The wheel spindle of a right-angle air grinder is driven through this gear at up to 12,000 rpm. Origin where the two shafts cross at 90 degrees; z up the spindle, with the gear below.

- Pinion: 12 teeth, module 2 at the heel, 20 degree pressure angle, 30 degree left-hand spiral, 6 mm face, 20 mm cone distance. Speed is to fall from 16,000 to 12,000 rpm.
- Torque: 0.8 N m running, 1.8 at stall, one way only.
- Spindle: 12.03 mm seat, z = −19.2 to −14.3; then a hexagon, 9.96 across flats, up to −9.5.
- Below: the inner ring of a 15 × 35 bearing, its top at z = −19.
- A shim ring of 32.8 bore must pass over the fitted gear.
- A felt oil wick, 26 mm across, ends at z = −8.
- The shop cannot generate or lap bevel teeth.
- 300 a year.

The speeds fix 16 teeth, and the pinion's left hand makes this spiral right-hand. At the middle of the face the radius is 13.6 mm, so stall gives 1.8 / 0.0136 = 132 N on the teeth. That is light; wear at speed is the harder duty, so the gear is 16MnCr5, case hardened.

Without a generating machine, the blank is turned and the teeth are roughed and finished on the mill, a ball cutter following each flank along its spiral. Bore and back face are ground after hardening, because they set how true the teeth run.

Full teeth would be 34 mm across at the heel. They are trimmed to 32.4 so that the shim passes.

A 12.00 bore presses onto the seat and centres the gear. Above it a broached hexagon, engaged over 3.8 mm, carries the torque, so the drive does not rest on the press fit alone. The tooth toes just reach the wick, which wipes oil onto them.

CAD program (CadQuery, mm):

```python
"""Bevel gear."""

import math
import cadquery as cq

BEARING_TOP = -19
MODULE, PINION_TEETH, GEAR_TEETH, FACE_WIDTH = 2, 12, 16, 6
PRESSURE_ANGLE, SPIRAL_ANGLE, ADDENDUM, DEDENDUM, BACKLASH = 20, 30, 0.85 * MODULE, 1.1 * MODULE, 0.18
CONE = MODULE * math.hypot(PINION_TEETH, GEAR_TEETH) / 2
GEAR_D, GEAR_HUB_D, GEAR_BORE, GEAR_HEX, GEAR_HEX_FROM = 32.4, 20, 12, 10, -14


def polar(radius, angle):
    return radius * math.cos(math.radians(angle)), radius * math.sin(math.radians(angle))


def cone_point(teeth, height, distance=CONE):
    """Diameter and z of a point of the tooth: its height over the pitch cone as at the heel, and its distance from the apex."""
    sine, share = MODULE * teeth / 2 / CONE, distance / CONE
    cosine = math.sqrt(1 - sine ** 2)
    return 2 * share * (CONE * sine + height * cosine), share * (height * sine - CONE * cosine)


def spiral_turn(teeth, distance):
    """How far a tooth has wound about the axis, from the middle of its face to that distance from the apex."""
    hand, sine = 1 if teeth == PINION_TEETH else -1, MODULE * teeth / 2 / CONE
    return hand * math.degrees(math.tan(math.radians(SPIRAL_ANGLE)) * math.log(distance / (CONE - FACE_WIDTH / 2)) / sine)


def gap_point(teeth, height, distance, share=1):
    """A point of a tooth gap's flank, on the plane square to the pitch cone at that distance: the involute of the back cone, seen from the apex."""
    pitch_d, pitch_z = cone_point(teeth, 0)
    cosine = -pitch_z / CONE
    pitch_r = pitch_d / 2 / cosine
    base_r = pitch_r * math.cos(math.atan(math.tan(math.radians(PRESSURE_ANGLE)) / math.cos(math.radians(SPIRAL_ANGLE))))
    involute = lambda r: math.tan(a := math.acos(min(base_r / r, 1))) - a
    half = (math.pi * MODULE + BACKLASH) / 4 / pitch_r + involute(pitch_r + height) - involute(pitch_r)
    d, z = cone_point(teeth, height)
    angle = math.degrees(share * half / cosine)
    middle, reach, turn = cq.Vector(pitch_d / 2, 0, pitch_z).normalized(), distance, 0
    for _ in range(8):  # each point winds by its own distance from the apex
        turn = spiral_turn(teeth, reach) - spiral_turn(teeth, distance)
        wound = cq.Vector(*polar(d / 2, angle + turn), z).normalized()
        reach = distance / wound.dot(middle)
    return cq.Vector(*polar(d / 2, angle + turn + spiral_turn(teeth, distance)), z).normalized() * reach


FLANK_FOOT, FLANK_TOP = 0.2 - DEDENDUM, ADDENDUM + 0.15


def gap_section(teeth, distance):
    heights = [FLANK_FOOT + (FLANK_TOP - FLANK_FOOT) * k / 7 for k in range(8)]
    left, right = ([gap_point(teeth, h, distance, side) for h in heights] for side in (1, -1))
    return cq.Wire.assembleEdges([
        cq.Edge.makeSpline(left),
        cq.Edge.makeThreePointArc(left[-1], gap_point(teeth, FLANK_TOP + 0.5, distance, 0), right[-1]),
        cq.Edge.makeSpline(right[::-1]),
        cq.Edge.makeThreePointArc(right[0], gap_point(teeth, -DEDENDUM, distance, 0), left[0]),
    ])


def tooth_gap(teeth):
    return cq.Solid.makeLoft([gap_section(teeth, TOE - 1 + (FACE_WIDTH + 2) * k / 4) for k in range(5)])


TOE, BELOW_ROOT = CONE - FACE_WIDTH, -DEDENDUM - 1
GEAR_BACK, GEAR_DISH = cone_point(GEAR_TEETH, BELOW_ROOT - 0.5), cone_point(GEAR_TEETH, BELOW_ROOT, TOE)
GEAR_TIP = cone_point(GEAR_TEETH, ADDENDUM)
GEAR_RIM = cone_point(GEAR_TEETH, (GEAR_D - MODULE * GEAR_TEETH) / (GEAR_TIP[0] - MODULE * GEAR_TEETH) * ADDENDUM)
# outside and bore, both as (diameter, z) with z rising
GEAR_OUT = [
    (GEAR_HUB_D - 2 * 0.3, BEARING_TOP), (GEAR_HUB_D, BEARING_TOP + 0.3), (GEAR_HUB_D, GEAR_BACK[1]), GEAR_BACK,
    GEAR_RIM, (GEAR_D, GEAR_TIP[1] * GEAR_D / GEAR_TIP[0]), cone_point(GEAR_TEETH, ADDENDUM, TOE),
]
GEAR_IN = [
    (GEAR_BORE + 2 * 0.4, BEARING_TOP), (GEAR_BORE, BEARING_TOP + 0.4), (GEAR_BORE, GEAR_HEX_FROM),
    (GEAR_HEX, GEAR_HEX_FROM), (GEAR_HEX, GEAR_DISH[1]), GEAR_DISH,
]

blank = (
    cq.Workplane("XZ")
    .polyline([(d / 2, z) for d, z in GEAR_OUT + GEAR_IN[::-1]])
    .close()
    .revolve(360, (0, 0, 0), (0, 1, 0))
)
gap = tooth_gap(GEAR_TEETH)
gaps = cq.Workplane("XY").polarArray(0, 0, 360, GEAR_TEETH).eachpoint(lambda loc: gap.moved(loc))
hexagon = cq.Workplane("XY").polygon(6, (GEAR_HEX + 0.02) / math.cos(math.pi / 6)).extrude(GEAR_HEX_FROM)

result = blank.cut(gaps).cut(hexagon)
```
